A slim rod runs above an exhibit crane's boom and keeps the elbow level. It joins two pins 691 mm apart, and your part is its long section.

At the elbow end it is welded into a round cross boss, in a flat-bottomed 12.1 mm socket whose floor lies 6.5 mm from the pin's axis. At the other end it takes the fine-threaded stud of a length adjuster, M8 x 1. The adjuster is a differential screw: its other stud, M8 with the usual 1.25 mm pitch, sits in a short rod at the far pin. Each turn that sends the fine stud 1 mm deeper makes the whole 0.25 mm longer. The stud's shoulder stands 169 mm from the far pin. The stud is 38 mm long, and a 6.8 mm lock nut sits on it. At the nominal setting it should be engaged by 14 to 15 mm, with at least 7 mm of thread left for it to go deeper.

The rod is pushed or pulled with up to 250 N. It moves with the arm, so keep it light. It is in full view of visitors. We need three a year.

The length follows from the chain. With the floor 6.5 mm from one pin and the stud's shoulder 169 mm from the other, a 492 mm rod leaves a 23.5 mm gap. The 38 mm stud then enters by 14.5 mm. The thread is 22 mm deep, so the stud can go 7.5 mm deeper.

The socket fixes the outside at 12 mm. I use thick-walled S355 tube with a 7 mm bore, because 7 mm is also the core of an M8 x 1 thread. The tube can be tapped as it comes, without drilling. It saves about a third of a solid bar's weight.

Buckling is the risk in something this slender. The section has 900 mm⁴, and over the full 691 mm between pins Euler's load would be about 3.8 kN if all of it were this tube. The adjuster's two studs are thinner, with about 100 mm⁴ at the core and some 17 mm of each bare. They bring it down to about 3 kN, still twelve times the 250 N.

So the work is two square saw cuts and one tapped end. The other end stays plain for the weld.

The model, in FreeCAD:

```python
"""Boom rod. z = 0 is the tapped end, at the adjuster; the plain end at the top is welded into the elbow's boss."""

import FreeCAD as App
import Part
from FreeCAD import Vector

LEVEL_D = 12
LEVEL_BORE = 7
STUD_ROOM = 22
BOOM_ROD_L = 492


def tap(at, d, depth):
    return Part.makeCylinder(d / 2, depth, at)


LONG_ROD_BORES = [tap(Vector(0, 0, 0), 8, STUD_ROOM)]
length = BOOM_ROD_L

rod = Part.makeCylinder(LEVEL_D / 2, length)
rod = rod.cut(Part.makeCylinder(LEVEL_BORE / 2, length))
result = rod.cut(LONG_ROD_BORES).removeSplitter()

Part.show(result)
```
